Where a drone's arm folds, its electric leads pass close by the hinge pin. Something must stand round the pin so that they wrap smoothly when the arm swings.

- The pin is 12 mm in diameter. The part may turn on it.
- It stands in an opening 42 mm high along the pin. The opening's back wall is 24 mm from the pin's axis.
- The leads leave through a 32 mm round hole in that wall, centred 20 mm to one side of the pin's axis. The thickest lead is 6.5 mm. Its centre line may not bend tighter than three diameters, 19.5 mm.
- The leads lie one above another over 39 mm of the pin's length.
- The arm turns 128° each time it is folded, by hand.
- Rain, dust and spray get in; -10 to 40 °C.
- 8,000 a year.

Two numbers set the diameter. The lead's centre line needs a radius of 19.5 mm, so the drum must be at least 32.5 mm across. The hole for the leads is centred 20 mm to the side, so a lead should leave the drum at about that distance. I take 34 mm: the lead bends at 20.25 mm and runs straight into the hole. A length of 41 mm covers all the leads and leaves 0.5 mm at each end.

The leads only press lightly, so a solid drum would be wasted plastic and would sink as it cools. I make a rim and a hub, each about 2 mm thick at the middle and 0.5 mm thinner at the ends, joined by a 2 mm web at mid-length. The mould parts through that web, and both halves draw with 0.7° of draft. The 12.3 mm bore is narrowest in the middle and runs loose on the pin. Plain nylon slides on steel without grease, and has no glass to scratch the leads. It grows as it takes up water: by about 1.2% in damp air, or 0.5 mm in length, which leaves 0.25 mm at each end. Soaked for weeks it grows by about 2.5%, or 1 mm, and just fills the opening. It may then stick there and turn on the pin with the arm, but the leads still wrap round it at the same radius.

CAD program (CadQuery, mm):

```python
"""Hinge drum. Turns on the hinge pin, in the opening that the leads pass through: a hub and a rim on a middle web."""

import math
import cadquery as cq


def tan(degrees):
    return math.tan(math.radians(degrees))


HINGE_PIN_D = 12
DRUM_D, DRUM_HALF, DRUM_WALL = 34, 20.5, 2  # the leads wrap it at three diameters' radius as the arm folds

r, bore, half, lean = DRUM_D / 2, HINGE_PIN_D / 2 + 0.15, DRUM_HALF, DRUM_HALF * tan(0.7)
upper = [(r - lean, half), (r - DRUM_WALL + lean, half), (r - DRUM_WALL, DRUM_WALL / 2), (bore + DRUM_WALL + lean, DRUM_WALL / 2),
         (bore + DRUM_WALL, half), (bore + lean, half)]
drum = (
    cq.Workplane("XZ")
    .polyline([(r, 0), *upper, (bore, 0), *[(x, -z) for x, z in upper[::-1]]])
    .close()
    .revolve(360, (0, 0, 0), (0, 1, 0))
)

# the corners where the web meets the hub and the rim
drum = (
    drum.edges("%CIRCLE")
    .filter(lambda e: abs(abs(e.Center().z) - DRUM_WALL / 2) < 0.01)
    .fillet(0.5)
)

result = drum
```
